- Keeps a bevel pinion at its distance from a ball bearing on a 40 mm hollow shaft in a robot's wrist.
- Datum: the outer face of the bearing's inner ring (6008, 40 × 68 × 15 mm). The pinion's back face lies 40 mm from it and is 50 mm across.
- The part turns with the shaft at up to 2,000 rpm and must not touch the bearing's seal or outer ring.
- Thrust from the gear: about 0.7 kN at peak torque.
- It runs in gear oil.
- It slides on by hand before the pinion is pressed on.
- Yearly need: 60.

Only the length matters to the gear mesh, so this is a plain tube, 40 mm long with square ends.

The bore is 40.1 mm, which slides over the shaft by hand. The outside is 48 mm. That stays inside the pinion's 50 mm back face and on the bearing's inner ring, clear of its seal. The wall is just under 4 mm and has about 547 mm² of section, so 0.7 kN gives under 2 MPa, even at the chamfered ends.

Strength therefore decides nothing, and C45 tube is enough without hardening, since no lip or roller runs on it. It is turned from tube in two collet chuckings, which saves drilling out a solid bar. Chamfers of 0.5 mm keep burrs off the faces.

CAD program (FreeCAD, mm):

```python
"""Pinion spacer. z runs along the shaft toward the pinion; the bearing's face, the datum, lies at z = 632."""

import FreeCAD as App
import Part
from FreeCAD import Vector

FOREARM = 1025
A4_FACE = 393
A5_APEX = 296
BEVEL_BACK = 57

outer = 48
bore = 40.1
start = FOREARM - A4_FACE
end = FOREARM - A5_APEX - BEVEL_BACK
edge = 0.5

base = Vector(0, 0, start)
piece = Part.makeCylinder(outer / 2, end - start, base).cut(Part.makeCylinder(bore / 2, end - start, base))
rims = [e for e in piece.Edges if isinstance(e.Curve, Part.Circle)]
piece = piece.makeChamfer(edge, rims)

result = piece
Part.show(result)
```
